A plastic fuel tank, 516 mm wide and 165 mm high with edges rounded to 18 mm, stands on a sheet-metal tray in a slope mower, and this strap holds it down across its width. The tank is 218 mm deep from front to rear, and the strap crosses it 56 mm behind its middle. The tray's top is the datum; its sides drop flush with the tank's ends, and each has a hole for an M6 screw 29 mm below the datum. Full, the tank weighs about 14 kg, and it must stay put on 55° and under shocks of 5 g, next to petrol, heat and wash water. One per machine makes 300 a year.

Shocks of 5 g on 14 kg make about 690 N. As the strap lies behind the tank's middle, an upward shock rocks the tank on its rear lower edge, whose flat ends 35 mm behind the strap and 91 mm behind the middle. The strap then takes 690 x 91 / 35 = 1800 N, or 900 N in each leg. A band 30 mm wide and 1.5 mm thick keeps 35 mm² beside its screw slot, so the stress is only 26 MPa. The width is there for the plastic, to spread the load over the tank.

The strap is laser-cut from stainless 304, because it rubs on the tank and any coat would soon wear through. Two bends of 18 mm inside radius follow the tank's edges; a tighter bend would stand off at the corner.

The legs run 41 mm below the tray's top, 12 mm past the screws. Upright slots of 6.6 x 16 mm take the M6 screws from the sides, where a hexagon key reaches them with the tank in place. Round holes would give only 0.6 mm, while a moulded tank easily varies by 1%, or 1.6 mm in its height and 2.6 mm in half its width. A large one lifts the strap's ends by both, 4.2 mm, and would keep the screws out, and a low one would rattle. The slots give 5 mm each way, so that the strap can be pressed down on the tank while the screws are tightened. These are M6 x 16, with washers of 18 mm under heads and nuts. At 10 N m each screw clamps with about 8 kN, under which a bare nut would sink into the tray's aluminium, and at a friction of 0.15 that holds 1200 N against the leg's 900 N.

CAD program (CadQuery, mm):

```python
"""Tank strap, drawn where it sits in the mower: the tray's top is at z = 361, the tank's middle at x = 0 and the strap's middle at y = 435."""

import cadquery as cq

TANK_SIZE = (516, 218, 165)
TANK_FLOOR = 361
CLEAR = {3: 3.4, 4: 4.5, 5: 5.5, 6: 6.6, 8: 9, 10: 11, 12: 13.5}

TRAY_Y = 435
STRAP_T = 1.5
STRAP_W = 30
STRAP_FOOT = 320
BEND_R = 18                      # inside radius
SCREW_Z = 332
SLOT_L = 16                      # upright, for the spread of moulded tanks; washers of 18 cover the slots


def arch(width, top, radius):
    """Block from the strap's foot up to top, with its two upper corners rounded."""
    return (
        cq.Workplane("XY", origin=(0, TRAY_Y, STRAP_FOOT))
        .box(width, STRAP_W, top - STRAP_FOOT, centered=(True, True, False))
        .edges("|Y and >Z")
        .fillet(radius)
    )


top = TANK_FLOOR + TANK_SIZE[2]
outside = arch(TANK_SIZE[0] + 2 * STRAP_T, top + STRAP_T, BEND_R + STRAP_T)
inside = arch(TANK_SIZE[0], top, BEND_R)

# through both legs
slots = (
    cq.Workplane("YZ", origin=(0, TRAY_Y, SCREW_Z))
    .slot2D(SLOT_L, CLEAR[6], 90)
    .extrude(TANK_SIZE[0], both=True)
)

result = outside.cut(inside).cut(slots)
```
